- Lies under the screw heads where a robot's cast aluminium upper arm bolts to its shoulder reducer.
- Eight M10 cap screws on a 72 mm circle, heads 16 mm across, each tightened to about 37 kN. Friction in the joint holds a peak of 1,029 N·m.
- The screws stand in a round recess, 96 mm across, with a flat machined floor.
- In the recess's centre sits an M8 grease plug on a 14 mm seal, opened at each service.
- Workshop air; the recess stays open to dust.
- 3,000 a year, one for each robot.

A 16 mm head over an 11 mm hole has only 106 mm² to stand on. At 37 kN that is 350 MPa, too much for cast aluminium: it would creep, the screws would lose tension, and the joint lives on friction.

A flat steel plate spreads the load. At 4.76 mm thick it widens each footprint to about 25 mm across, less a sliver at the plate's rim and middle hole, which brings the aluminium down to about 94 MPa. One plate does more than eight washers, because it also can't be left out at one screw.

It is laser-cut from S235, tumbled, and bolted down bare: paint under the heads or under the plate would creep, and the screws would lose tension after all. It is painted over together with the screws once they are tight. At 94 mm across it drops into the recess with 1 mm all round; the screws place it. The 48 mm hole in the middle leaves room for the grease plug, its seal and a key. There is no bend, thread or fit, so the part comes finished off the laser apart from its edges and paint.

The model, in CadQuery:

```python
"""Shoulder plate."""

import cadquery as cq

CLEAR = {3: 3.4, 4: 4.5, 5: 5.5, 6: 6.6, 8: 9, 10: 11, 12: 13.5}
PLATE = 4.76
OUT_CIRCLE, OUT_SCREWS = 72, 8
HUB_RECESS = 96

# spread the screws' load
result = (
    cq.Workplane("XY")
    .circle((HUB_RECESS - 2) / 2)
    .circle(48 / 2)
    .polarArray(OUT_CIRCLE / 2, 0, 360, OUT_SCREWS)
    .circle(CLEAR[10] / 2)
    .extrude(PLATE)
)
```
